- Joins a tray-forming jaw to its bracket and keeps it level while it is centred by hand.
- Datum: floor of the bracket's cross groove, at the middle of the groove's height.
- The groove is 34 mm high, 2 deep, in a wall 40 mm wide. The jaw slides 10 mm either way along it.
- An M8 clamp screw comes through the groove's floor and reaches 10 mm past it. It is undone at size changes.
- On the far side lies a 4 mm steel jaw plate, with two countersunk M5 screws, 11 mm above and below the middle. They reach 8 mm past the plate.
- The jaw takes 50 N, 92 mm below the middle.
- Two per machine, 200 a year.

The key is a sliding block that also has to hold a clamp thread. It is milled from 6061-T6, outline and threads from the face that slides, then faced to thickness and anodised.

Thickness follows from the clamp screw. It reaches 10 mm in, so 11 mm keeps its tip off the jaw plate; if it touched, it would push the plate away instead of clamping. The same 11 mm holds an 8 mm wire insert, which saves the aluminium thread from repeated use.

At 33.9 mm high the key has 0.1 mm play in the groove, enough to slide and still keep the jaw level. It is 40 mm wide like the bracket, with 3 mm corner bevels and a 0.5 mm lead-in round the sliding face.

Two M5 threads, 22 mm apart, leave 3.7 mm of metal beside the insert's hole and stop the jaw plate turning.

The part in CadQuery (millimetres):

```python
"""Jaw key. Lies on the face that runs in the bracket's groove."""

import cadquery as cq

INSERT_D = 9.6
PLAY = 0.1
LEAD_IN = 0.5
END_W = 40
END_BEVEL = 3
KEY_H = 34
KEY_T = 11
KEY_SCREW_PITCH = 22
SIGNS = (1, -1)
KEY_SCREW_Z = [s * KEY_SCREW_PITCH / 2 for s in SIGNS]


def bevelled(width, height, bevel):
    """A rectangle about the origin with its four corners cut."""
    u, v = width / 2, height / 2
    half = [(u, bevel - v), (u, v - bevel), (u - bevel, v), (bevel - u, v)]
    return half + [(-a, -b) for a, b in half]


key = (
    cq.Workplane("XY")
    .polyline(bevelled(END_W, KEY_H - PLAY, END_BEVEL))
    .close()
    .extrude(KEY_T)
    .faces("<Z")
    .edges()
    .chamfer(LEAD_IN)
    .faces(">Z")
    .workplane(origin=(0, 0, 0))
    .hole(INSERT_D)
    .pushPoints([(0, y) for y in KEY_SCREW_Z])
    .hole(5)
)

result = key
```
